Please design the cover for the housing under a rover's floor that holds the side beams' shafts. Datum: the middle of the shaft axis; x forward, y along it, z up.

The floor's underside is at z 51. A gear case (y ±64), two 8 mm ribs (centred at y ±158) and two end plates all have side faces at x ±66 and undersides at z -45. Where these faces meet, the gear case has a 2 mm chamfer, and the ribs and end plates a 3 mm radius. The end plates' flanges limit the length, with inner faces at y ±288. M4 threads are ready in the side faces: at z ±23 for y ±57 and ±277, and at z -23, 0 and 23 for y ±158.

At worst each end plate is pushed up with 2,220 N and the gear case down with 1,690 N per side; the cover should help carry this. It must stop thrown sand, but the bearings have their own seals. Stay above z -90. We need 2 a year.

The cover has to wrap three faces of a row of blocks and tie them together, so I make it one channel: 2 mm 5052 sheet, laser-cut and folded twice. 5052 takes a 2 mm inside bend without cracking.

Inside, it is 132 mm wide to sit on the side faces, and it touches the undersides at z -45. With the floor it forms a box, and its bottom takes the pull when the end plates are pushed up. Twenty-eight 4.5 mm holes, fourteen a side, pick up every thread, so the sides carry shear from block to block.

It is 575.4 mm long, which leaves 0.3 mm at each end plate. The sides stop 1 mm short of the floor, so that the bottom seats first. The channel stops thrown sand, but the slit lets in dust and stray fine grains, which the sealed bearings allow. The lowest face is at z -47.

The model, in build123d:

```python
"""Housing cover."""

import math
from build123d import *

PIVOT_Z = 372
THREADS = {3: (0.5, 3.4, 5.5, 2.5), 4: (0.7, 4.5, 7, 3), 5: (0.8, 5.5, 8.5, 4), 6: (1, 6.6, 10, 5), 8: (1.25, 9, 13, 6)}
CLEAR = {m: row[1] for m, row in THREADS.items()}


def mirrored(*points):
    """Each point in all four quadrants."""
    return sorted({(sx * x + 0, sy * y + 0) for x, y in points for sx in (-1, 1) for sy in (-1, 1)})


BODY_Z = 425
SHEET, PLATE, BEND_R = 2, 4, 2
FLOOR_TOP = BODY_Z + SHEET
FLOOR_Z = FLOOR_TOP - PLATE
CASE_X = 66
CASE_TOP = FLOOR_Z - PIVOT_Z
CASE_LOW = -45
CASE_TOP_HOLES = mirrored((57, 57))
PIVOT_Y = 298
PIVOT_T = 10
PIVOT_SIDE_Y = 277
RIB_Y = 158
COVER_L, COVER_ROWS, RIB_ROWS = 2 * (PIVOT_Y - PIVOT_T) - 0.6, (-23, 23), (-23, 0, 23)
COVER_HOLES = mirrored(*((y, z) for y in (CASE_TOP_HOLES[-1][1], PIVOT_SIDE_Y) for z in COVER_ROWS), *((RIB_Y, z) for z in RIB_ROWS))
HIGH = (Align.CENTER, Align.CENTER, Align.MAX)


def outline(points):
    """A closed outline as (start, end, centre or None) segments. A point's third value is a chamfer, or a fillet if negative."""
    corners = []
    for before, (x, y, *size), after in zip(points[-1:] + points, points, points[1:] + points[:1]):
        here = Vector(x, y)
        a, b = ((Vector(*other[:2]) - here).normalized() for other in (before, after))
        half = math.radians(a.get_angle(b)) / 2
        if size and size[0] < 0:
            run = -size[0] / math.tan(half)
            corners.append((here + a * run, here + b * run, here + (a + b).normalized() * (-size[0] / math.sin(half))))
        else:
            corners.append((here + a * sum(size), here + b * sum(size), None))
    segments = [s for c, nxt in zip(corners, corners[1:] + corners[:1]) for s in (c, (c[1], nxt[0], None))]
    return [tuple(None if p is None else (p.X, p.Y) for p in s) for s in segments if (s[0] - s[1]).length > 1e-6]


def rounded(points):
    """An outline whose points carry a corner radius."""
    return outline([(x, y, *(-r for r in radius)) for x, y, *radius in points])


def sketch(segments, plane=Plane.XY):
    with BuildSketch(plane) as s:
        with BuildLine():
            for start, end, centre in segments:
                if centre:
                    c, r = Vector(centre), math.dist(start, centre)
                    ThreePointArc(start, c + (Vector(start) + Vector(end) - c * 2).normalized() * r, end)
                else:
                    Line(start, end)
        make_face()
    return s.sketch


def face(axis, at, way):
    """The plane of a face that looks along +axis or -axis, with its two other coordinates in the order x, y, z."""
    def place(u, v):
        spot, normal = {"x": ((at, u, v), (way, 0, 0)), "y": ((u, at, v), (0, way, 0)), "z": ((u, v, at), (0, 0, way))}[axis]
        return Plane(origin=spot, z_dir=normal).location
    return place


def holes(on, points, d, depth):
    with Locations(*(on(*p) for p in points)):
        Cylinder(d / 2, depth, align=HIGH, mode=Mode.SUBTRACT)


def bent_section(line):
    """The section of sheet bent along a line of (u, v) corners; the metal lies to the right of it."""
    points, ways = [Vector(p) for p in line], [(Vector(b) - Vector(a)).normalized() for a, b in zip(line, line[1:])]
    near, far = [], []
    for point, a, b in zip(points, ways[:1] + ways, ways + ways[-1:]):
        left = a.cross(b).Z
        out = (Vector(a.Y, -a.X) + Vector(b.Y, -b.X)) * (SHEET if left else SHEET / 2)
        radii = (BEND_R, BEND_R + SHEET) if left > 0 else (BEND_R + SHEET, BEND_R) if left < 0 else (0, 0)
        near.append((point.X, point.Y, radii[0]))
        far.append((point.X + out.X, point.Y + out.Y, radii[1]))
    return rounded(near + far[::-1])


COVER_LINE = [(-CASE_X, CASE_TOP - 1), (-CASE_X, CASE_LOW), (CASE_X, CASE_LOW), (CASE_X, CASE_TOP - 1)]

with BuildPart() as p:
    extrude(sketch(bent_section(COVER_LINE), Plane.XZ), COVER_L / 2, both=True)
    holes(face("x", CASE_X + SHEET, 1), COVER_HOLES, CLEAR[4], 2 * (CASE_X + SHEET))

result = p.part
```
